One motor moves both ends of an engraver's bridge through this shaft.

- Datum: the machine's centre plane, x = 0.
- Bearings: flanged, 5 x 10 x 4 mm, pushed from outside into sheet walls whose outer faces lie at x = ±96.7. Their flanges, 0.8 mm thick, stay outside.
- The shaft is lowered into the walls through slots 5.4 mm wide, before the bearings go on.
- Pulleys: bore 5 mm, belt radius 5.09 mm, held by set screws in hubs. The motor's belt runs at x = 65, the bridge belts at x = ±88.3. Each hub's middle lies 7.5 mm inboard of its belt.
- The left pulley is locked last, at whatever angle squares the bridge.
- Housing walls: x = ±99.7.
- Peak pull: 13 N on each bridge belt. The far belt may lag by 0.05 mm at most.
- Dusty indoor air. 4,000 a year.

Twist is the question, since the motor's pulley sits near one end. The far belt asks for 13 x 5.09 = 66 N mm through 138 mm of shaft, from hub to hub. At 5 mm diameter that is 0.002 rad, or 0.01 mm at the belt, well inside 0.05 mm. The bearings and pulleys take that diameter directly.

Stainless 303 turns freely and needs no coating on its fits. The bar is turned and grooved, gets its flats milled, and is then ground so that bearings and pulleys slide on.

Two flats, 6 mm long and 0.5 mm deep, lie under the hubs of the motor's pulley and the right pulley. The left has none, because a flat would dictate its angle.

Grooves for E-clips begin at x = ±97.7, 0.2 mm outside the bearing flanges. They lie outside the pulleys and carry no torque. At 198.3 mm long, the shaft stays 0.55 mm off each housing wall.

The clips need that 0.2 mm. Each is 0.6 mm thick in a groove of 0.65 mm, so grooves right against the flanges would leave only 0.1 mm of play over both ends. Bent sheet walls can easily stand 0.3 mm further apart than nominal, and the bearings would then cover the grooves. With 0.2 mm more at each end the play is 0.5 mm, and such walls leave 0.2 mm of it. Between nominal walls the shaft can slide 0.25 mm either way, which still keeps it 0.3 mm off the housing.

The model, in OpenSCAD:

```openscad
// Cross shaft, drawn along z: its z is the machine's x, and z = 0 is the centre plane.

$fn = 96;

FIELD = 100;
OVERRUN = 2.5;
TRAVEL = FIELD / 2 + OVERRUN;
LONG_BUSH_L = 35;
END_IN = TRAVEL + LONG_BUSH_L / 2;
END_W = 15;
END_OUT = END_IN + END_W;
BELT_W = 6;
PULLEY_FACE = 9;
PULLEY_HUB = 6;
SHAFT_D = 5;
SHAFT_FLAT = 2;
SHAFT_CHAMFER = 0.3;
CLAMP_SLOT = 6.3;
Y_BELT_X = END_OUT + CLAMP_SLOT - BELT_W / 2;
DRIVE_BELT_X = 65;
BEARING_FLANGE_T = 0.8;  // MF105
E_CLIP_GROOVE = 3.2;  // DIN 6799
E_CLIP_T = 0.6;
CROSS_FLAT_L = 6;
TRAY_HALF = 96.7;
CLIP_PLAY = 0.2;  // at each end, for sheet walls that are bent too far apart
CROSS_GROOVE = TRAY_HALF + BEARING_FLANGE_T + CLIP_PLAY;  // the bearings go in from outside, and E-clips keep them there
GROOVE_W = E_CLIP_T + 0.05;
CROSS_HALF = CROSS_GROOVE + GROOVE_W + 0.8;
CROSS_FLATS = [for (x = [DRIVE_BELT_X, Y_BELT_X]) x - (PULLEY_FACE + PULLEY_HUB) / 2];  // the left pulley has none: it is set when the bridge stands square

// A plain ring from z = 0 upward; it cuts the grooves for the E-clips.
module ring(bore, outer, length) {
    linear_extrude(length)
        difference() {
            circle(d = outer);
            circle(d = bore);
        }
}

module chamfered_rod(d, length, chamfer) {
    hull() {
        cylinder(d = d, h = length - 2 * chamfer, center = true);
        cylinder(d = d - 2 * chamfer, h = length, center = true);
    }
}

difference() {
    chamfered_rod(SHAFT_D, 2 * CROSS_HALF, SHAFT_CHAMFER);

    for (z = [CROSS_GROOVE, -CROSS_GROOVE - GROOVE_W])
        translate([0, 0, z])
            ring(E_CLIP_GROOVE, SHAFT_D + 1, GROOVE_W);

    for (z = CROSS_FLATS)
        translate([SHAFT_FLAT, -SHAFT_D / 2, z - CROSS_FLAT_L / 2])
            cube([SHAFT_D, SHAFT_D, CROSS_FLAT_L]);
}
```
